Job: close the front opening of a robot's hollow base, behind which a motor and plugs sit.

Seen from the front, with the datum at the middle of the base's lower edge:

- The opening is 110 mm wide, from 24 to 167 mm high.
- Above a wider foot, the base's flank runs in smooth arcs through half-widths of 70 mm at height 14, 67 at 38, 70 at 66, 74 at 128 and 69 at 185, which is the top.
- M4 threads, 10 mm deep, are at ±61 mm, at heights of 8 and 176 mm.
- The panel should follow the base's shape and never overhang it, even with the screws' play.
- It is removed to reach the plugs, and may be knocked by trolleys.
- Indoor use; 1,000 a year.

The panel must take knocks and lie flat on four screws, so I use 4 mm mild steel, laser cut and painted. A laser follows the curved flank as easily as a straight edge.

The outline is the base's own, drawn in by 1 mm. The 4.5 mm holes let the panel shift only 0.25 mm on M4 screws, so it can't overhang. It leaves out the wider foot and runs straight down from the flank.

At the waist the panel is 66 mm from the middle and the opening 55 mm, so at least 11 mm of steel lies on the base at each side. An M4 by 10 screw passes the 4 mm sheet and engages 6 mm of thread.

The model, in CadQuery:

```python
"""Front panel."""

import cadquery as cq

CLEAR = {3: 3.4, 4: 4.5, 5: 5.5, 6: 6.6, 8: 9, 10: 11, 12: 13.5, 32: 32.4}
BASE_H = 185
FOOT_H = 14
BASE_ANKLE, BASE_WAIST, BASE_CREASE, BASE_BELLY, BASE_TOP = (70, FOOT_H), (67, 38), (70, 66), (74, 128), (69, BASE_H)
PANEL_T = 4
PANEL_INSET = 1
PANEL_POINTS = [(y, z) for y in (-61, 61) for z in (8, BASE_H - 9)]


def base_outline(inset=0):
    """The base seen from the front: a foot, a hollow waist and a belly."""
    right = [(y - inset, min(z, BASE_H - inset)) for y, z in (BASE_ANKLE, BASE_WAIST, BASE_CREASE, BASE_BELLY, BASE_TOP)]
    ankle, waist, crease, belly, crest = right
    left_ankle, left_waist, left_crease, left_belly, left_crest = [(-y, z) for y, z in right]
    return (
        cq.Workplane("XY")
        .moveTo(-ankle[0], inset)
        .lineTo(ankle[0], inset)
        .lineTo(*ankle)
        .threePointArc(waist, crease)
        .threePointArc(belly, crest)
        .lineTo(*left_crest)
        .threePointArc(left_belly, left_crease)
        .threePointArc(left_waist, left_ankle)
        .close()
    )


panel = base_outline(PANEL_INSET).extrude(PANEL_T)
panel = panel.edges("|Z").filter(lambda e: e.Center().y > BASE_BELLY[1]).fillet(4)
panel = panel.edges("|Z").filter(lambda e: e.Center().y < FOOT_H + 1).fillet(1.2)

result = (
    panel.faces(">Z")
    .workplane(origin=(0, 0, 0))
    .pushPoints(PANEL_POINTS)
    .hole(CLEAR[4])
)
```
